A rover's lidar has to sit above its boards and cameras. This part carries it and shields the battery leads from the wheels. Heights are from the base plate's top, positions from the part's own centre.

- Rests on four M3 posts, 50 mm high, at x ±30, y ±40.
- Lidar: 190 g, 75.7 mm across, four M3 threads on a 40 x 40 mm square in its underside, which must sit 53 mm up. Bumps reach 5 g.
- The post screws must come out with the lidar in place.
- Base plate: 4 mm thick, with a pocket 24.6 mm long at x 0 on each side, its inner edge at y ±74.7 and open outward.
- Leads inside reach y -74.6; tyres start at y ±84.
- The battery, 36 mm high as it stands, is lifted 6 mm and drawn out to the rear.
- Wiring underneath must stay visible.
- 8 needed a year.

One sheet can be both the lidar's table and the two side walls. I cut it flat from 3 mm clear acrylic, bend both sides down hot over a form and anneal it there. A moulded cover would need a tool for eight pieces a year.

Posts of 50 mm and a 3 mm sheet put the lidar at 53 mm. At 156 mm wide, the walls stand between y 75 and 78, outside the leads and 6 mm from the tyres. The bends have 3 mm inside radius. Front and rear stay open, so the battery passes under the rear edge with 8 mm to spare.

The length of 80 mm covers the lidar and leaves 10 mm beyond the post holes. These lie 50 mm from the centre, clear of the lidar's rim, so a key reaches them. At 5 g the lidar bends the top to under 1 MPa. A tab on each side, 24 mm long and 4 mm deep, drops into the base's pocket and locates the wall.

CAD program (FreeCAD, mm):

```python
"""Hood. A clear sheet bent into an inverted U; z = 0 where it stands on the base."""

import FreeCAD as App
import Part
from FreeCAD import Vector


def grid(x, y, dx, dy):
    """The four corners of a dx by dy rectangle about (x, y)."""
    return [(x + i * dx / 2, y + j * dy / 2) for i in (-1, 1) for j in (-1, 1)]


M3_CLEAR = 3.4
DECK_T = 4
HOOD_X, HOOD_L, HOOD_W, HOOD_H, HOOD_T, HOOD_R = -2, 80, 156, 53, 3, 3
TAB_L = 24
DECK_POSTS = grid(HOOD_X, 0, 60, 80)
LIDAR_HOLES = grid(0, 0, 40, 40)


def hood_holes():
    return [(x - HOOD_X, y) for x, y in DECK_POSTS] + LIDAR_HOLES


def rounded_block(width, height, radius):
    """A block as long as the hood, standing on z = 0, its two long top edges rounded."""
    block = Part.makeBox(HOOD_L, width, height, Vector(-HOOD_L / 2, -width / 2, 0))
    edges = [
        e for e in block.Edges
        if e.CenterOfMass.z > height - 0.01 and abs(e.CenterOfMass.y) > width / 2 - 0.01
    ]
    return block.makeFillet(radius, edges)


outside = rounded_block(HOOD_W, HOOD_H, HOOD_R + HOOD_T)
inside = rounded_block(HOOD_W - 2 * HOOD_T, HOOD_H - HOOD_T, HOOD_R)
hood = outside.cut(inside)

tabs = [
    Part.makeBox(TAB_L, HOOD_T, DECK_T, Vector(-TAB_L / 2, y - HOOD_T / 2, -DECK_T))
    for y in (-(HOOD_W - HOOD_T) / 2, (HOOD_W - HOOD_T) / 2)
]
hood = hood.multiFuse(tabs).removeSplitter()

holes = [
    Part.makeCylinder(M3_CLEAR / 2, HOOD_T, Vector(x, y, HOOD_H - HOOD_T))
    for x, y in hood_holes()
]
hood = hood.cut(Part.makeCompound(holes))

result = hood
Part.show(result)
```
